We need the front landing leg of a 0.6 kg camera drone, two per aircraft, 600,000 a year.

It hangs under a bowl of PA6-GF30 at the arm's end. Take as datum the point where the leg's axis meets the bowl's flat underside. The axis leans 13.5 degrees from the bowl's own, foot inward, and meets the ground 36 mm down, at about 16 degrees from upright. The bowl's floor is 1.1 mm thick and has a hole for a leaning 8.8 mm pin, with a key 2.5 mm wide on the outboard side. A lamp lens sits outside at the top; its stem, 2.4 x 1.05 mm, enters there.

The leg also houses an antenna board, 30 x 5 x 0.8 mm, whose lead leaves upward. Its upper end is 0.5 mm above the datum.

Landing puts 30 N along the leg and 15 N across its foot. It must not block radio.

Radio rules out metal, and a leg should bend before it cracks, so this is unfilled PA6, moulded. It also welds to the nylon bowl, which saves screws.

The leg tapers from about 11.4 mm at the top to 6.6 at the foot. An 8.8 mm spigot goes through the bowl's floor, and the shoulder round it, about 1.3 mm wide, bears on the underside, except along its outboard edge, where the bowl's rounding leaves a gap of up to 0.3 mm. The spigot has play in its hole, so on a flat shoulder an ultrasonic weld would have nothing to start on. The shoulder therefore has a pointed bead round the spigot, 0.5 mm high and 0.6 wide, broken only at the notch, which melts as the leg is pressed home. Its crest is a circle of 10.3 mm and runs 0.6 to 0.75 mm outside the spigot, because the hole leaves up to 0.3 mm free on the outboard side. A side load of 15 N at 35.6 mm gives 534 N mm, about 13 MPa in the spigot's ring; the notch for key and stem raises that, so it is the place to watch in a drop test.

A long pin cores the leg from the top. The bore narrows with the outside and is still just over 5 mm wide at the antenna's lower end. The board is glued to a rib, 1.4 mm wide at its foot and 0.95 at its top, which holds it on the axis.

The length is 35.6 mm, not 36, because the tilted foot touches with its rounded edge.

CAD program (CadQuery, mm):

```python
"""Leg."""

import math
import cadquery as cq

ANTENNA_SIZE = (30, 5, 0.8)
LEG_OUT, LEG_LEAN, LEG_TOP_D, LEG_FOOT_D, LEG_SPIGOT_D = 1.5, 13.5, 11.4, 6.6, 8.8
LEG_LENGTH = 35.6
WELD_BEAD = (5.15, 0.5, 0.6)  # radius of the crest, height, width

# the bowl's underside, seen from the leg
LEG_TOP = cq.Plane(
    cq.Location((0, 0, 0), (0, 1, 0), -LEG_LEAN) * cq.Location((-LEG_OUT, 0, 0))
)


def tan(degrees):
    return math.tan(math.radians(degrees))


def block(x0, x1, y0, y1, z0, z1, plane="XY"):
    return (
        cq.Workplane(plane)
        .transformed(offset=(x0, y0, z0))
        .box(x1 - x0, y1 - y0, z1 - z0, centered=False)
    )


def turned(r_top, z_top, r_foot, z_foot, rounding):
    """A tapered plug about z; its foot is rounded from the rounding's length along both sides."""
    k = rounding / math.hypot(r_top - r_foot, z_top - z_foot)
    return (
        cq.Workplane("XZ")
        .moveTo(0, z_top)
        .lineTo(r_top, z_top)
        .lineTo(r_foot + k * (r_top - r_foot), z_foot + k * (z_top - z_foot))
        .tangentArcPoint((r_foot - rounding, z_foot), relative=False)
        .lineTo(0, z_foot)
        .close()
        .revolve(360, (0, 0), (0, 1))
    )


def leg_skin():
    return turned(LEG_TOP_D / 2 + 0.12, 2, LEG_FOOT_D / 2, -LEG_LENGTH, 1.4)


def leg_bore(wall=1.0):
    return turned(
        LEG_SPIGOT_D / 2 - 0.8 * wall, 3,
        LEG_FOOT_D / 2 - 0.9 * wall, 1.4 * wall - LEG_LENGTH, 0.8,
    )


def antenna_rib():
    z0, z1 = 1 - LEG_LENGTH, -11
    x0, x1, width = -6, 0.04 - ANTENNA_SIZE[2] / 2, 1.4
    narrowing = 2 * (z1 - z0) * tan(0.55)
    return (
        cq.Workplane("XY", origin=((x0 + x1) / 2, 0, z0))
        .rect(x1 - x0, width)
        .workplane(offset=z1 - z0)
        .rect(x1 - x0 - narrowing, width - narrowing)
        .loft(ruled=True)
    )


def make_leg():
    spigot = cq.Workplane("XY", origin=(0, 0, -2)).circle(LEG_SPIGOT_D / 2).extrude(4)
    return (
        leg_skin()
        .intersect(block(-20, 20, -20, 20, -50, 0, LEG_TOP))
        .union(spigot.intersect(block(-20, 20, -20, 20, -1, 1.2, LEG_TOP)))
        .union(weld_bead())
        .cut(leg_bore())
        .cut(leg_notch())
        .union(antenna_rib().intersect(leg_bore(0.6)))  # the antenna is glued to this rib
    )


def weld_bead():
    """Stands on the shoulder, with its foot sunk in, and melts as the leg is welded to the bowl."""
    r, h, w = WELD_BEAD
    return (
        cq.Workplane("XZ")
        .polyline([(r - 0.6 * w, -0.2 * h), (r + 0.6 * w, -0.2 * h), (r, h)])
        .close()
        .revolve(360, (0, 0), (0, 1))
        .rotate((0, 0, 0), (0, 1, 0), -LEG_LEAN)
    )


def leg_notch():
    return block(3.5, 9, -1.3, 1.3, -1.2, 0.3, LEG_TOP).union(block(2.5, 8, -1.3, 1.3, 0, 4))


result = make_leg()
```
